This is the hood of a cable connection box on the back of a welding robot's base. It closes the top and both sides.

Measured from the base's machined face and from the floor:

- A gland plate 176 mm wide, from 8 to 99 mm high, lies against the base. A floor sheet of the same width lies at 6 to 8 mm. Both are 2 mm steel and are joined to the hood without gaps. The gland plate's upper corners will be cut to follow the hood's inside.
- A flat lid closes the box 94 mm from the base and must stop against the hood's edge.
- One side takes a flush M4 earth stud (4 mm hole), 22 mm from the base and 80 mm up.
- IP54 once closed. Weld spatter, and the occasional boot.
- 300 a year.

Three sides in one piece leave no seams along the top edges, so I bend the hood from a single laser-cut blank of 2 mm DC01. That sheet welds well to its 2 mm neighbours and stands a knock.

Two bends with a 2 mm inner radius make a U, 180 mm wide outside and 95 mm high. Inside it is 176 mm wide, so the gland plate and floor sheet drop between the sides and can be welded all round. The sides reach down to the underside of the floor sheet.

The hood is 94 mm long with square-cut ends. One end lies on the base. The other is the lid's stop, which limits how far a gasket behind the lid is squeezed. The 4 mm hole for the earth stud is the only opening. Paint goes on after welding. Inside, the earth stud's thread and a 12 mm circle round it are masked, so that the earth terminal lies on bare metal.

The model, in CadQuery:

```python
"""Hood of the connector box. The base's machined face is at x = 190, the floor at z = 0, and the hood's middle at y = 0."""

import cadquery as cq

BASE_TOP = 99
BOX_SEAT = 190
BOX_BACK = 284
BOX_HALF = 90
BOX_LOW = 6
SHEET = 2
SHEET_R = 2
BOX_TOP = BASE_TOP + SHEET
BOX_STUD = (212, BOX_HALF, 80)  # hole for the flush M4 earth stud
BOX_STUD_D = 4


def box_block(low, wall=0):
    """The connector box as a solid block, or with a wall the room inside it."""
    bend = SHEET + SHEET_R
    return (
        cq.Workplane("XY", origin=(BOX_SEAT, 0, low))
        .box(BOX_BACK - BOX_SEAT, 2 * (BOX_HALF - wall), BOX_TOP - wall - low, centered=(False, True, False))
        .edges("|X and >Z")
        .fillet(bend - wall)
    )


stud_hole = cq.Workplane("XZ", origin=BOX_STUD).circle(BOX_STUD_D / 2).extrude(SHEET + 1)

result = box_block(BOX_LOW).cut(box_block(BOX_LOW, SHEET)).cut(stud_hole)
```
